In a clamp's moving handle, one small part both stops the locking link and trips it free. It turns on a 3.8 mm pin, the datum, between walls 5.3 mm apart, with the handle's back about 7 mm behind the pin. Inside, this back is a half-round from wall to wall, and the 7 mm is to its deepest line. Let y point to the clamp's tips and x to the other handle.

When locked, the link's stop face lies 4.45 mm from the pin on the +x side, leaning 20.7° toward -x as it rises, and presses with 330 N. Further down, from 9.5 mm below the pin, the link's edge stands 3.65 mm from it.

A finger lifts the tail toward +x with up to 100 N. The push must begin close to the pin, while the load is high, then carry the link well clear. The swing needs a stop. A soft grip covers the tail from y = -49 and must not slide off. Quantity: 50,000 a year.

Everything this lever does happens in one plane, so it can be a flat blank: 5 mm C45, hardened for the rubbing contacts. The walls then guide it with 0.15 mm a side.

Beside the pin a boss, 4.45 mm out and about 6 mm long, meets the link's stop face squarely. Below it a ramp reaches the link's corner about 10 mm from the pin. With the finger some 95 mm out, that is a leverage of nearly ten. A crest 20 mm below the pin stands 1.2 mm off the link at rest, so it takes over only later. The link hinges on the handle 22.5 mm above the pin, measured along the link, so the crest turns it about 1.5 times as far for each degree: 20/42.5 against 10/32.5.

Above the pin, a short nose meets the handle's back and ends the swing at 23°. Its square edges touch the half-round there, about 1.8 mm short of the deepest line.

The tail curves back to about 103 mm below the pin and narrows on the way, which would let a soft grip creep off. A 3 mm hole at y = -58 keys it. This hole and the 4 mm pivot hole are drilled, being too small to punch well through 5 mm.

The model, in CadQuery:

```python
"""Release lever, drawn about its pin. C, R and E are measured from the pivot of the clamp's moving jaw."""

from math import asin, cos, degrees, radians, sin, sqrt, tan
import cadquery as cq


def turned(x, y, angle):
    a = radians(angle)
    return x * cos(a) - y * sin(a), x * sin(a) + y * cos(a)


C = cq.Vector(-22.4, -29)  # link on the moving handle
R = cq.Vector(-25, -54)  # release lever on the moving handle
LINK_L = 63.5
E = cq.Vector(0, C.y - sqrt(LINK_L**2 - C.x**2))  # the middle of the link's round heel
LINK_LEAN = degrees(asin(-C.x / LINK_L))
BAR_T = 5  # link and lever
SHEET = 2  # handles
SIDE_PLAY = 0.15
NARROW = BAR_T + 2 * (SIDE_PLAY + SHEET)
LINK_EDGE = 7.6
HUMP = 6.8  # the stop that sets how far the toggle passes centre
LINK_OFF = -turned(R.x - E.x, R.y - E.y, -LINK_LEAN)[0]
CREST_GAP = 1.2  # from the link at rest, so that the crest takes over only past centre
BOSS, CREST = LINK_OFF - HUMP, LINK_OFF - LINK_EDGE - CREST_GAP
NOSE = [(*turned(BOSS, -3, LINK_LEAN), 3), (*turned(BOSS, 3, LINK_LEAN), 5), (1.2, 8.5, 1.5), (-2.4, 8.5, 1.5), (-4.3, 0, 20)]
LEVER = [*NOSE, (-4, -30, 100), (-8.5, -58, 100), (-14.2, -84, 50), (-20, -107, 1.5), (-11.6, -98, 10), (2.2, -49, 50),
         (*turned(CREST, -20, LINK_LEAN), 3)]
KEY_AT, KEY_D = (-4.6, -58), 3  # the sleeve flows through this hole, or it would slide off the tapered tail
PIN_R = (3.8, 3.2, 5, 1.2, NARROW)
PIVOT_PLAY = 0.2  # oiled at assembly
LEVER_HOLE = PIN_R[0] + PIVOT_PLAY


def outline(corners):
    """A closed polygon with its own radius (x, y, radius) at each corner."""
    points = [cq.Vector(x, y) for x, y, _ in corners]
    sketch = cq.Workplane("XY")
    for i, (_, _, radius) in enumerate(corners):
        corner = points[i]
        back = (points[i - 1] - corner).normalized()
        ahead = (points[(i + 1) % len(points)] - corner).normalized()
        half = back.getAngle(ahead) / 2
        start = corner + back * (radius / tan(half))
        middle = corner + (back + ahead).normalized() * (radius / sin(half) - radius)
        end = corner + ahead * (radius / tan(half))
        sketch = sketch.lineTo(start.x, start.y) if i else sketch.moveTo(start.x, start.y)
        sketch = sketch.threePointArc((middle.x, middle.y), (end.x, end.y))
    return sketch.close()


lever = (
    outline(LEVER)
    .extrude(BAR_T / 2, both=True)
    .faces(">Z")
    .workplane(origin=(0, 0, 0))
    .hole(LEVER_HOLE)
    .pushPoints([KEY_AT])
    .hole(KEY_D)
)

result = lever
```
